- The 2.5 m head of a concrete screed hangs on one roll pivot. This part joins the pivot to the head's frame.
- Datum: the pivot's axis, horizontal and lengthwise.
- The pivot housing is 120 mm across, with four M10 threads on a 70 mm square about the axis. Its flat end lies against this part.
- The frame offers two 5 mm side plates that lean toward each other, 26° from upright. At the axis's height their inner faces are 226 mm apart.
- Drag on the head: 1.74 kN, 420 mm below the axis. A link that holds the frame upright, 245 mm above the axis, pushes the same way as the drag, so the pivot pulls with 1.74 × 665 / 325 = 3.56 kN, on a line 80 mm below its axis. Yaw about a vertical line: 543 N m in work, about 1,000 N m when an end of the head catches.
- Outdoors, in concrete splashes.
- One per machine, 300 a year.

Yaw governs. When an end catches, each screw on the loaded side pulls with 1,000 / (2 × 0.07) = 7.1 kN and tries to bend the plate between the frame's sides. The pivot's pull runs below both rows of screws: it adds 3.56 / 4 + 3.56 × 80 / (2 × 70) = 2.9 kN to each lower screw, which makes 10 kN with the yaw, and takes 1.1 kN off each upper one. On the other side of the axis, where the yaw presses the housing against the web, it adds to the push instead: 7.1 + 1.1 = 8.2 kN at the upper corner, where the web has no lip to stiffen it. I use 8 mm S355, laser-cut to the sides' taper and folded once at the bottom.

The web is 145 mm high. The lip, 46 mm deep overall, stiffens its lower edge and gives a second pair of welds to the side plates, at right angles to the first. The bend itself stands clear of them, so no weld runs over the strained metal.

The inside radius is 18 mm, gentle for this thickness. The lower 11 mm holes end 10.5 mm above the bend. That is close enough for folding to distort them, so all four are drilled afterwards; their washers still lie flat.

For the yaw alone I estimate 265 MPa in a catch, against 355 MPa yield. The pull comes on top. Each side plate is 78 mm from the nearest screws, so without the lip the pull would bend the web with 3.56 / 2 × 78 = 139 N m. Beside the holes the web has 123 × 8² / 6 = 1,312 mm³, which gives another 106 MPa: 371 MPa in all, and the web would yield. The pull runs only 3 mm under the lip, which should take most of it, but I have no sum for its share. A test with yaw and pull together must confirm that the web holds. If it stays bent, it needs 10 mm sheet, which brings the 371 MPa down to 237 MPa, and screws 5 mm longer.

CAD program (build123d, mm):

```python
"""Cross plate. Web and lip are both welded to the frame's side plates; the bend between them stands clear.

x runs lengthwise and z up. The pivot's axis lies at y = 0, z = 480; its housing bears on the web's face at x = -1438.
"""

from math import atan2, cos, radians, sin, tan
from build123d import *

SIDES = (-1, 1)
X = Vector(1, 0, 0)
Z = Vector(0, 0, 1)
CLEAR = {3: 3.4, 4: 4.5, 5: 5.5, 6: 6.6, 8: 9, 10: 11, 12: 12.5}
ROLL_Z = 480
ROLL_BOLTS = 70
CROSS_X, CROSS_T, CROSS_BEND, CROSS_LIP, CROSS_Z = -1446, 8, 18, 38, (403, 548)  # it carries the head's draught and yaw
A_T = 5
A_Y = 174
A_EAR_Y = 24
A_KNEE_Z = 367
A_NECK_Z = 672
A_LEAN = atan2(A_Y - A_EAR_Y, A_NECK_Z - A_KNEE_Z)


def outline(points):
    """A face from corners (u, v), or (u, v, radius) where a corner is rounded."""
    spots, edges = [Vector(*p[:2]) for p in points], []
    ends = []
    for k, p in enumerate(spots):
        back, on = (spots[k - 1] - p).normalized(), (spots[(k + 1) % len(spots)] - p).normalized()
        r = points[k][2] if len(points[k]) > 2 else 0
        half = radians(back.get_angle(on)) / 2
        ends.append((p + back * (r / tan(half)), p + on * (r / tan(half))))
        if r:
            edges.append(Edge.make_three_point_arc(ends[k][0], p + (back + on).normalized() * (r / sin(half) - r), ends[k][1]))
    edges += [Edge.make_line(a[1], b[0]) for a, b in zip(ends, ends[1:] + ends[:1]) if (a[1] - b[0]).length > 1e-6]
    face = Face(Wire.combine(edges)[0])
    return face if face.normal_at().Z > 0 else -face


def shifted(points, by):
    """An open line of corners, moved to its left."""
    spots = [Vector(*p[:2]) for p in points]
    lefts = [Z.cross(b - a).normalized() for a, b in zip(spots, spots[1:])]
    pairs = zip(lefts[:1] + lefts, lefts + lefts[-1:])
    return [tuple(p + (a + b) * (by / (1 + a.dot(b))))[:2] for p, (a, b) in zip(spots, pairs)]


def bent(points, t, r):
    """The section of a sheet, t thick to the left of the corners, with inside radius r."""
    turns = [(b[0] - a[0]) * (c[1] - b[1]) > (b[1] - a[1]) * (c[0] - b[0]) for a, b, c in zip(points, points[1:], points[2:])]
    near = [0, *(r + t if left else r for left in turns), 0]
    far = [0, *(r if left else r + t for left in turns), 0]
    return outline([(*p, q) for p, q in zip(points, near)] + [(*p, q) for p, q in zip(shifted(points, t), far)][::-1])


def oblong(u, v, r=0):
    return outline([(u[0], v[0], r), (u[1], v[0], r), (u[1], v[1], r), (u[0], v[1], r)])


def about(size, middle=0):
    return middle - size / 2, middle + size / 2


def grid(u, v):
    return [(a * u / 2, b * v / 2) for a in SIDES for b in SIDES]


def facing(point, z, x=None):
    return Location(Plane(origin=point, z_dir=z, x_dir=x))


def block(x, y, z, r=0, mode=Mode.ADD):
    extrude(Plane.XY.offset(z[0]) * oblong(x, y, r), amount=z[1] - z[0], mode=mode)


def holes(points, way, d, length=100):
    """Holes of that length, centred on the points."""
    with Locations(*[facing(p, way) for p in points]):
        Cylinder(d / 2, length, mode=Mode.SUBTRACT)


def across(face, width, y=0, mode=Mode.ADD):
    """A side view (x, z), extruded along y."""
    extrude(Plane.XZ.offset(-y) * face, amount=width / 2, both=True, mode=mode)


def along(face, x, mode=Mode.ADD):
    """An end view (y, z), extruded along x."""
    extrude(Plane.YZ.offset(x[0]) * face, amount=x[1] - x[0], mode=mode)


ROLL_X = CROSS_X + CROSS_T

def inside(z):
    return A_Y - (z - A_KNEE_Z) * tan(A_LEAN) - A_T / cos(A_LEAN)

low, top = CROSS_Z
knee, front = low + CROSS_T + CROSS_BEND, CROSS_X - CROSS_LIP
half = [(inside(knee), low - 1), (inside(knee), knee), (inside(top), top)]
with BuildPart() as plate:
    across(bent([(front, low), (ROLL_X, low), (ROLL_X, top)], CROSS_T, CROSS_BEND), 2 * A_Y)
    along(outline(half + [(-y, z) for y, z in half[::-1]]), (front, ROLL_X), Mode.INTERSECT)
    block((front, CROSS_X - CROSS_BEND), about(2 * inside(low + CROSS_T)), (low, low + CROSS_T))
    holes([(CROSS_X, y, ROLL_Z + z) for y, z in grid(ROLL_BOLTS, ROLL_BOLTS)], X, CLEAR[10], 20)

result = plate.part
```
